- Marks the zero angle of a robot's tool flange. A sprung gauge in the wrist is pushed against this piece and finds a notch in it.
- Mounted in the flange's rim, which is 160 mm across and 22 mm wide with 1 mm chamfers. A radial hole of 10 mm, 14 mm deep, sits in the middle of that width.
- The gauge runs parallel to the flange's axis, 25 mm outside the rim, and crosses the hole's centre line. Its tip is a 4 mm pin with a 90° point. At rest the tip stops 16 mm short of that line.
- The flange turns past the resting gauge all day: keep at least 5 mm clear.
- Only the gauge's spring loads it. Wet, oily surroundings; the notch must not rust.
- 300 pieces yearly.

A rusty or painted notch would shift the zero, so the pin is bare 303 stainless, which also turns easily. The shank is ground to 10.03 mm for a press fit of 0.03 and is 12 mm long, so it doesn't reach the bottom of the hole.

The head is 20 mm across, the flat width of the rim. Its side then lies 10 mm from the centre line and leaves 6 mm to the resting gauge. At 32 mm high it carries on 7 mm beyond the gauge's line, so the notch has metal all round.

The notch is 6 mm across and ends in a drilled cone, 2.8 mm deep in all. The 4 mm tip enters freely and the cone's slopes show the lowest point. It is drilled in a jig at 25 mm height, and the pin is pressed in with the notch facing the gauge.

The model, in OpenSCAD:

```openscad
// Zeroing pin. It is pressed in with its notch toward the gauge.

$fn = 96;

PRESS = 0.03;
LEAD_IN = 0.8;  // chamfer of seats and shaft ends
ZERO_NOTCH = 6;
ZERO_PIN = [10, 12];  // diameter, length
ZERO_PIN_HEAD = [20, 32];
ZERO_PIN_R = 105;
FLANGE_D = 160;

pin_r = (ZERO_PIN[0] + PRESS) / 2;
head_r = ZERO_PIN_HEAD[0] / 2;
head_chamfer = 0.5;

ZERO_PIN_PROFILE = [
    [0, -ZERO_PIN[1]],
    [pin_r - LEAD_IN, -ZERO_PIN[1]],
    [pin_r, -ZERO_PIN[1] + LEAD_IN],
    [pin_r, 0],
    [head_r - head_chamfer, 0],
    [head_r, head_chamfer],
    [head_r, ZERO_PIN_HEAD[1] - LEAD_IN],
    [head_r - LEAD_IN, ZERO_PIN_HEAD[1]],
    [0, ZERO_PIN_HEAD[1]]
];

// A drilled notch, 1 deep to the shoulder of its 118 degree tip
module notch(d) {
    r = d / 2;
    rotate_extrude()
        polygon([[0, 1], [r, 1], [r, -1], [0, -1 - r / tan(59)]]);
}

difference() {
    rotate_extrude()
        polygon(ZERO_PIN_PROFILE);
    translate([head_r, 0, ZERO_PIN_R - FLANGE_D / 2])
        rotate([0, 90, 0])
            notch(ZERO_NOTCH);
}
```
